A sliding head on a steel beam needs its side play removed and a steady drag of 3 to 7 N, which calls for about 12 N of side force. This part travels with the head in the 1.2 mm gap between the beam's flat edge, 3.3 mm high, and the head's rail, inside a guide 3.36 mm high. From its middle, two M2 screws with 1 mm dog points up to 0.75 mm long press on it at 14 mm either side and must also carry it along, and a lock screw with a 1.9 mm flat tip presses at 9 mm to one side with up to 200 N without marking the beam; yearly need, 4,000.

Phosphor bronze of spring temper slides well on hardened steel and takes the lock screw's pressure in place of the beam. The strip is laser cut from 0.8 mm sheet, bent and tumbled. At 3.2 mm wide it has 0.16 mm of room in the guide.

The middle 20 mm lies flat on the beam, so the lock screw lands on supported metal. Each 6 mm end is bent 1.5° away from the beam, which holds it 0.10 mm off at the screw, and the screw loads it by pressing it part of the way back. Treated as a 20 mm span with 4 mm overhangs, it yields about 0.07 mm under 6 N, or some 65° of an M2 screw: coarse enough to set by hand.

The 1.3 mm holes take the dog points, which draw the strip along. The 0.8 mm thickness keeps a 0.75 mm dog off the beam. Two ends at 6 N give 12 N × two faces × 0.2 = 4.8 N of drag.

The model, in CadQuery:

```python
"""Gib spring. Its screws bend each end back with 6 N, which gives the head about 5 N of drag."""

import math

import cadquery as cq

GIB_T, GIB_W, GIB_RUNS, GIB_BENDS = 0.8, 3.2, (6, 20, 6), (1.5, 1.5)
GIB_ARM = 4
GIB_HOLE = 1.3


def bent_strip(runs, bends, thickness, width):
    """A strip that starts along x on z = 0 and bends up or down, with an inside radius of two thicknesses."""
    path = cq.Workplane("XZ").moveTo(0, thickness / 2).line(runs[0], 0)
    heading = 0
    for length, angle in zip(runs[1:], bends):
        radius = math.copysign(2.5 * thickness, angle)
        start, heading = heading, heading + math.radians(angle)
        path = path.tangentArcPoint(
            (
                radius * (math.sin(heading) - math.sin(start)),
                radius * (math.cos(start) - math.cos(heading)),
            ),
            relative=True,
        ).line(length * math.cos(heading), length * math.sin(heading))
    return cq.Workplane("YZ").center(0, thickness / 2).rect(width, thickness).sweep(path)


holes = (
    cq.Workplane("XY")
    .rarray(GIB_RUNS[1] + 2 * GIB_ARM, 1, 2, 1)
    .circle(GIB_HOLE / 2)
    .extrude(2 * GIB_T)
)

result = (
    bent_strip((GIB_RUNS[1] / 2, GIB_RUNS[2]), GIB_BENDS, GIB_T, GIB_W)
    .mirror("YZ", union=True)
    .cut(holes)
)
```
